A spray head hangs on a bracket outside the rear wall of our tracked sprayer, close to each rear corner. The wall is only 2 mm steel and would flex and tear. Give it a backing inside that also takes the bracket's screws.

Datum: midway between the two screws. They are M6, one above the other, 24 mm apart, and come from outside through a 5 mm bracket and the wall. The hull's side wall is 21 mm outboard. The rear wall folds forward 37 mm above the datum, and a rubber seal begins 55 mm below it.

In bumps the head pulls on the upper screw with about 600 N. Once the hull is closed, no spanner gets behind the wall. The inside can be damp. Two per machine, 400 a year.

With no access from behind, the thread has to be in the part itself. I make it a plate of S235, 8 mm thick, laser-cut, tapped M6 in two places and welded in. Eight turns of thread carry 600 N easily, and an M6 x 16 screw still reaches 9 mm past bracket and wall, right through the plate.

It is 60 mm square with 4 mm corner radii. The square is shifted 9 mm inboard of the screws, so that its outboard edge meets the side wall 21 mm away. Welded there as well, it leads the head's pull into the corner of the hull and not just into the thin rear sheet. It reaches 30 mm up and down, clear of the fold and the seal. Being symmetrical, the same plate turned half round serves the other corner.

CAD program (build123d, mm):

```python
"""Corner plate. Backs the rear wall behind a head's bracket and takes its screws"""

from build123d import *

HULL_Y = 245
WALL = 2
INNER_Y = HULL_Y - WALL
FRAME_T = 8
PAN_Y = 222
BRACKET_PITCH = 24
CORNER_PLATE = 60


def holes(plane, points, d, depth=20):
    """Drills from `plane`, `depth` to both sides of it."""
    with Locations(*[plane.location * Pos(*p) for p in points]):
        Cylinder(d / 2, 2 * depth, mode=Mode.SUBTRACT)


def pattern(size, centre=(0, 0)):
    return sorted({(centre[0] + i * size[0] / 2, centre[1] + j * size[1] / 2) for i in (-1, 1) for j in (-1, 1)})


wall = INNER_Y - PAN_Y
with BuildPart() as plate:
    with BuildSketch():
        with Locations((wall - CORNER_PLATE / 2, 0)):
            RectangleRounded(CORNER_PLATE, CORNER_PLATE, 4)
    extrude(amount=FRAME_T)
    holes(Plane.XY, pattern((0, BRACKET_PITCH)), 6)

result = plate.part
```
